This cover closes the belt drive on the left of a robot's upper arm. Datum: the elbow axis, with x forward and z up, in mm.

- Flat seat outline: R59 about the datum and R61 about (-20, -148). A straight line joins them at the rear, and a hollow of R300 about (343, -110) in front.
- M4 threads at (52, -10), (-52, 10), (34, -153) and (-74, -138).
- Pulleys and a screw head stand up to 27 mm above the seat.
- The shoulder's cover fills a radius of 75 about (0, -300), and this one swings round it.
- Hard knocks, oil mist, IP40; taken off with a hex key.
- Yearly need: 800.

The shell repeats the seat's outline, hollow front included. Its lower lobe then stays about 92 mm from the shoulder's axis, clear of the 75 mm cover there.

It is 33 mm high with a wall of 2.5 mm, which leaves 30.5 mm inside and over 3 mm above the highest screw head. Injection-moulded ABS gives this closed, tough shape at 800 a year. The walls have 3° of draft, and the outer edge is rounded to R9, inside to R6.5, so that the wall stays even round the corner.

Four wells, 10.5 mm wide and open to the rim, take the heads of M4 screws 18 mm above the seat. Below each well a post of about 8.5 mm reaches down to the seat and carries the clamping force. The wells open forward or backward, and also outward along the mould's draw, so they need no slides.

The model, in CadQuery:

```python
"""Arm 2 left cover. The origin is on the shoulder's axis (J2), in the middle of the arm, with x forward, y to the left and z up.
The elbow's axis (J3), the brief's datum, is at z = 300; the seat, on the arm's left cheek, is at y = 80."""

import math
import cadquery as cq

UPPER_ARM = 300  # J2 to J3
CAST_DRAFT = 1
CHEEK = 12
SKIN = 2.5  # wall of the covers
SKIN_R = SKIN / 2  # their inside corners
DRAFT = 3  # of the covers
WELL_D, POST_D = 10.5, 8.5  # screw wells of the covers, and the posts under them
WELL_DRAFT, POST_FLARE = 1.5, 1.3  # a post widens into its well over twice this height
ARM2_WELL = 98
ARM2_HALF, ARM2_OUT = 68, 113
ELBOW_R = 59
KNEE, KNEE_R = (-20, 152), 61  # lower lobe of the cheeks
ARM2_SCREWS = [(52, 290), (-52, 310), (34, 147), (-74, 162)]
ARM2_LEAN = 7.5  # of the cheeks
CLEAR = {3: 3.4, 4: 4.5, 5: 5.5, 6: 6.6}


def polar(r, angle, at=(0, 0)):
    return at[0] + r * math.cos(math.radians(angle)), at[1] + r * math.sin(math.radians(angle))


def rounded(corners):
    """A polygon of (x, y) or (x, y, radius)."""
    points = [cq.Vector(c[0], c[1], 0) for c in corners]
    s = cq.Sketch().face(cq.Wire.makePolygon(points, close=True))
    for x, y, r in (c for c in corners if len(c) > 2 and c[2] > 0):
        s = s.vertices(cq.selectors.NearestToPointSelector((x, y, 0))).fillet(r).reset()
    return s


def fall(run):
    """What a cast wall leans in over that height."""
    return abs(run) * math.tan(math.radians(CAST_DRAFT))


def lobes(plane, circles, inset=0):
    """The outline that a band takes anticlockwise round circles (x, y, r); a negative r presses it in."""
    circles = [(cq.Vector(x, y, 0), r - inset) for x, y, r in circles]
    normals = [
        math.atan2((b - a).y, (b - a).x) - math.acos((ra - rb) / (b - a).Length)
        for (a, ra), (b, rb) in zip(circles, circles[1:] + circles[:1])
    ]

    def on(k, t):
        centre, r = circles[k]
        return centre.x + r * math.cos(t), centre.y + r * math.sin(t)

    band = plane.moveTo(*on(-1, normals[-1]))
    for k, (_, r) in enumerate(circles):
        turn = (normals[k] - normals[k - 1]) % math.tau - (math.tau if r < 0 else 0)
        band = band.lineTo(*on(k, normals[k - 1])).threePointArc(
            on(k, normals[k - 1] + turn / 2), on(k, normals[k])
        )
    return band.close()


J3_AT = (0, UPPER_ARM)


def arm2_outline(plane, inset=0):
    return lobes(plane, [(*KNEE, KNEE_R), (343, 190, -300), (*J3_AT, ELBOW_R)], inset)


def well(profile):
    """A round end about z through (radius, z, corner), drawn out along x past the rim."""
    half = rounded([(0, profile[0][1]), *profile, (0, profile[-1][1])])
    full = rounded([*profile, *[(-r, z, corner) for r, z, corner in profile[::-1]]])
    end = cq.Workplane("YZ").placeSketch(half).revolve(180, (0, 0, 0), (0, 1, 0))
    return end.union(cq.Workplane("YZ").placeSketch(full).extrude(25))


def wells(body, screws, seat, floor, top, inset):
    """Screw wells, open to the rim, in a skin; or the walls round them in a room, with a post under each. screws: (place, outward angle)."""
    slope = math.tan(math.radians(WELL_DRAFT))
    r, under, past = WELL_D / 2 + 0.8 * inset, floor - inset, seat - 1

    def wall(z, corner=0):
        return r + (z - under) * slope, z, corner

    if not inset:
        profile = [wall(floor, SKIN_R)]
    else:
        profile = [
            (POST_D / 2, past, 0),
            (POST_D / 2 + fall(under - past), under - POST_FLARE, SKIN),
            wall(under + POST_FLARE, SKIN),
        ]
    shape = well([*profile, wall(top)]).val()

    for (x, z), out in screws:
        ahead = polar(1, out)
        place = cq.Plane(origin=(x, 0, z), xDir=(ahead[0], 0, ahead[1]), normal=(0, 1, 0))
        tool = shape.moved(place.location)
        surfaces = [*body.val().Shells(), *tool.Shells()]
        body = body.cut(cq.Workplane(obj=tool))
        if inset:
            # Rounds the corners in which the well met the part

            def met(edge):
                middle = edge.positionAt(0.5)
                point = cq.Vertex.makeVertex(middle.x, middle.y, middle.z)
                return middle.y > seat + 0.01 and all(s.distance(point) < 1e-3 for s in surfaces)

            body = body.edges().filter(met).fillet(SKIN_R)

    if not inset:
        holes = (
            cq.Workplane("XZ", origin=(0, seat, 0))
            .pushPoints([at for at, _ in screws])
            .circle(CLEAR[4] / 2)
            .extrude(-(floor + 1 - seat), taper=-0.6)
        )
        body = body.cut(holes)
    return body


def arm2_shell(inset):
    seat = ARM2_HALF + CHEEK
    screws = list(zip(ARM2_SCREWS, [-ARM2_LEAN, 180 - ARM2_LEAN] * 2))
    body = (
        arm2_outline(cq.Workplane("XZ", origin=(0, seat, 0)), inset)
        .extrude(-(ARM2_OUT - inset - seat), taper=DRAFT)
        .faces(">Y")
        .edges()
        .fillet(9 - inset)
    )
    return wells(body, screws, seat, ARM2_WELL, ARM2_OUT + 1, inset)


result = arm2_shell(0).cut(arm2_shell(SKIN))
```
